- Holds two horizontal plates of a mobile robot apart, and clamps the lower one down.
- Datum: top face of the lower plate, which is 6 mm thick with a 9 mm hole. Beneath it is an M8 thread 16 mm deep, or an M8 lock nut 9.2 mm high.
- The upper plate's underside is 101 mm above the datum. It is 4 mm thick, with a 6.6 mm hole for an M6 screw from above.
- Pull or push along the post: up to 730 N, when somebody leans on the mast that the upper plate carries.
- Laser scanners look past it, so it may be at most 25 mm across.
- Dry indoor air; 1,600 needed a year.

One piece has to be a spacer, a stud and a nut. I saw it from 19 mm hexagon bar and turn one end to an M8 stud. The hexagon takes a spanner, so the post itself is tightened from above. Across its corners it measures 21.9 mm, inside the 25 mm the scanners allow.

The body is 101 mm long, the gap between the plates. The stud is 18 mm: 6 pass the plate and 12 are left, enough for the threaded hole and for going right through the lock nut. A relief 6.2 mm across and 3 mm long lets the shoulder seat flat. It is also the weakest section: 730 N / 30 mm² = 24 MPa, before tightening.

The top is tapped M6, 16 mm deep. Free-cutting steel suits 1,600 pieces with two threads each.

The model, in CadQuery:

```python
"""Upper post. A hexagon pillar whose M8 stud clamps the middle plate on a lower post or a nut.."""

import math
import cadquery as cq

PITCH = {3: 0.5, 4: 0.7, 5: 0.8, 6: 1, 8: 1.25, 12: 1.75}
CORE = {3: 2.5, 4: 3.3, 5: 4.2, 6: 5, 8: 6.8, 12: 10.2}  # tap drills
POINT = 0.3  # length of a drill's point, in diameters
MIDDLE_Z = 213
TOP_Z = 320
MIDDLE_T = 6
MIDDLE_TOP = MIDDLE_Z + MIDDLE_T
POST_HEX = 19
POST_STUD = 18
POST_TAP = 16
POST_RELIEF = (6.2, 3)  # diameter, under the M8 thread's core of 6.47, and length
COLUMN_L = TOP_Z - MIDDLE_TOP


def turned(points):
    """A solid of revolution about z, from radius and height points."""
    return cq.Workplane("XZ").polyline(points).close().revolve(360, (0, 0, 0), (0, 1, 0))


def tap_depth(m, depth):
    return depth + 3 * PITCH[m]


def tapped(m, depth):
    """A blind tapped hole, down from z = 0, with its core hole and the drill's point."""
    core, deep = CORE[m], tap_depth(m, depth)
    return turned([(0, 0), (m / 2, 0), (m / 2, -depth), (core / 2, -depth), (core / 2, -deep), (0, -deep - POINT * core)])


neck, wide = POST_RELIEF[0] / 2, POST_RELIEF[1]
post = (
    cq.Workplane("XY")
    .polygon(6, POST_HEX / math.cos(math.pi / 6))
    .extrude(COLUMN_L)
    .union(turned([(0, 0), (neck, 0), (neck, -wide), (4, -wide), (4, 1 - POST_STUD), (3, -POST_STUD), (0, -POST_STUD)]))
    .cut(tapped(6, POST_TAP).translate((0, 0, COLUMN_L)))
)

result = post
```
